Two of these plates, one on each side, carry the nose of a small flapping drone ahead of its body, so twenty are needed a year. Measured from the crankshaft's axis, with y aft and z up in mm, the plate is held to the body by M2.5 screws at (-35, -28) and (-75, 6), and takes the nose cage on M2.5 bolts at (-122, 32) and (-122, -8). On one side a 28 mm motor turns in the plate's plane at (-53, 0) and must stay clear. On both sides the 4.7 mm head of another body screw stands in that plane at (-59, -20). The nose weighs about 100 g with its centre near y = -165, and a 2 g pull doubles its weight. It works outdoors in dry weather, and mass matters more than price.

At 2 g the nose weighs about 2 N, shared by two plates, so stiffness in handling matters more than strength. I use 1.2 mm 7075 sheet, routed, because the outline is free-form and twenty a year pay for no press tool.

One of the body's screws lies ahead of the motor and the other below and behind it, so the plate splits into two limbs. The upper one ends at y = -71, 4 mm ahead of the motor. The lower one passes nearly 10 mm beneath it, and 1.3 mm beneath the screw head at (-59, -20), to the screw at (-35, -28). With the two screws so far apart, the plate can't tip about either.

The front is a frame with two triangular windows. The bar left between them runs diagonally and keeps the frame from racking. All four holes are 2.7 mm, clearance for M2.5.

The model, in build123d:

```python
"""Neck plate, drawn flat: X runs aft (y) and Y up (z) from the crankshaft's axis, Z through the sheet."""

from build123d import *

M25_HOLE = 2.7
FRONT_FOOT = (-35, -28)
TRAY_EYES = [(-22.5, 25), (-75, 6)]
NECK_SPACERS = [FRONT_FOOT, TRAY_EYES[1]]
CAGE_BOLTS = [(-122, 32), (-122, -8)]
NECK_PLATE, NECK_TOP = 1.2, 35.5
NECK_OUTLINE = [(-75, NECK_TOP, 3), (-126, NECK_TOP, 3), (-126, -12, 3), (-112, -12, 6), (-76, -29, 90), (-31, -32.5, 3.5), (-31, -24, 3.5),
                (-73, -23.5, 60), (-110, -6, 1.5), (-109, 1.5, 1.5), (-71, 1.5, 3), (-71, 10, 2), (-75, 12, 2)]
NECK_WINDOWS = [[(-80, 30, 2), (-117, 30, 1.5), (-80, 8, 1.5)], [(-121, 27, 1.5), (-121, 6, 2), (-86, 6, 1.2)]]


def rounded(corners, plane=Plane.XY):
    """A flat outline through (u, v, corner radius)."""
    with BuildSketch(plane) as outline:
        with BuildLine():
            FilletPolyline(*[c[:2] for c in corners], radius=[c[2] for c in corners], close=True)
        make_face()
    return outline.sketch


with BuildPart() as plate:
    extrude(rounded(NECK_OUTLINE), NECK_PLATE, dir=(0, 0, 1))
    for window in NECK_WINDOWS:
        extrude(rounded(window), NECK_PLATE, dir=(0, 0, 1), mode=Mode.SUBTRACT)
    with Locations(*NECK_SPACERS, *CAGE_BOLTS):
        Hole(M25_HOLE / 2)

result = plate.part
```
